- Rear half of the clamp that holds a spray head on an upright 13 mm pipe; it also carries the head's electronics case. Datum: the pipe's axis at the head's mid-height; x outward, y rearward.
- The front half ends at y = -0.5 mm. Two 3.5 mm tapping screws at x = ±13.5 mm pull the halves together from behind.
- Liquid at 15 bar on the 10.6 mm bed of a 9 mm seal pushes them apart with 132 N.
- The case weighs about 80 g. Its tab rests 10 mm above the datum and takes one 3.5 × 13 mm tapping screw from above, at x = 24, y = 12 mm. The case's side wall stands at x = 31 mm at the tab and draws back by 0.6 degrees below it.
- Shaking, wet leaves, crop chemicals.
- 6,000 a year, twenty to a cart.

At 6,000 a year a mould pays, and one moulding can be both clamp and bracket. PP with 30 % glass stands the chemicals and holds tapping screws.

The clamp is a 4 mm wall round half the pipe, 20 mm high, with ears to x = ±18 mm. It starts at y = 0.5 mm, so 1 mm stays open between the halves and the screws squeeze the pipe, not each other. Each screw carries 66 N from the liquid.

On the outer side the ear runs on to an arm with an 8 mm boss for the case's screw. One screw alone would let the case swing, so the arm ends in a pad 14 mm wide, 0.2 mm from the case's wall at half height.

The mould parts at half height with 1 degree of draft both ways, and the boss's pilot hole narrows to the middle from both sides. The pipe's seat and the two 3.8 mm screw holes come from one slide.

The part in CadQuery (millimetres):

```python
"""Saddle strap. The back half of the clamp, with the arm that carries the converter's case."""

import cadquery as cq

SIDES = (1, -1)
RISER_D = 13
DRAFT = 1
SADDLE_GAP, SADDLE_WALL, SADDLE_HALF, SADDLE_H, SADDLE_SCREW_X, PILOT = 0.5, 4, 18, 20, 13.5, 2.8
CASE = (50, 24, 48)
CASE_AT = (56, 12)
CASE_SCREW = 32


def drafted_disc(d, at=(0, 0)):
    """Extrudes a disc up from the mould's parting, with draft."""
    return cq.Workplane("XY").center(*at).circle(d / 2).extrude(SADDLE_H / 2, taper=DRAFT)


def drafted_rect(x0, x1, y0, y1, radius=0):
    """Extrudes a rectangle up from the mould's parting, with draft."""
    sketch = (
        cq.Workplane("XY")
        .center((x0 + x1) / 2, (y0 + y1) / 2)
        .rect(x1 - x0 - 2 * radius, y1 - y0 - 2 * radius)
    )
    if radius:
        sketch = sketch.offset2D(radius)
    return sketch.extrude(SADDLE_H / 2, taper=DRAFT)


CASE_BOSS = (CASE_AT[0] - CASE_SCREW, CASE_AT[1])

(x, y), z, pad = CASE_BOSS, SADDLE_H / 2, CASE_AT[0] - CASE[0] / 2 - 0.1

# The strap is symmetric about the mould's parting
strap = (
    drafted_disc(RISER_D + 2 * SADDLE_WALL)
    .union(drafted_rect(-SADDLE_HALF, x + 1.5, -3, SADDLE_GAP + SADDLE_WALL, 1))
    .union(drafted_rect(x - 1.5, x + 1.5, 2, y))
    .union(drafted_disc(8, CASE_BOSS))
    .union(drafted_rect(x, pad - 1, y - 1.5, y + 1.5))
    .union(drafted_rect(pad - 2.5, pad, y - 7, y + 7, 1))
    .mirror("XY", union=True)
)

# Clamping face and riser
strap = strap.cut(
    cq.Workplane("XY", origin=(0, -20, 0)).box(60, 20 + SADDLE_GAP, 2 * SADDLE_H, centered=(True, False, True))
).cut(cq.Workplane("XY").circle(RISER_D / 2).extrude(SADDLE_H, both=True))

# Pilot hole for the case's screw, drafted from both ends
pilot = (
    cq.Workplane("XZ", origin=(x, y, 0))
    .polyline([(0, -z), (PILOT / 2 + 0.05, -z), (PILOT / 2 - 0.06, 0), (PILOT / 2 + 0.05, z), (0, z)])
    .close()
    .revolve(360, (0, 0, 0), (0, 1, 0))
)

# Clamp screws
screws = (
    cq.Workplane("XZ")
    .pushPoints([(s * SADDLE_SCREW_X, 0) for s in SIDES])
    .circle(3.8 / 2)
    .extrude(-5)
)

result = strap.cut(pilot).cut(screws)
```
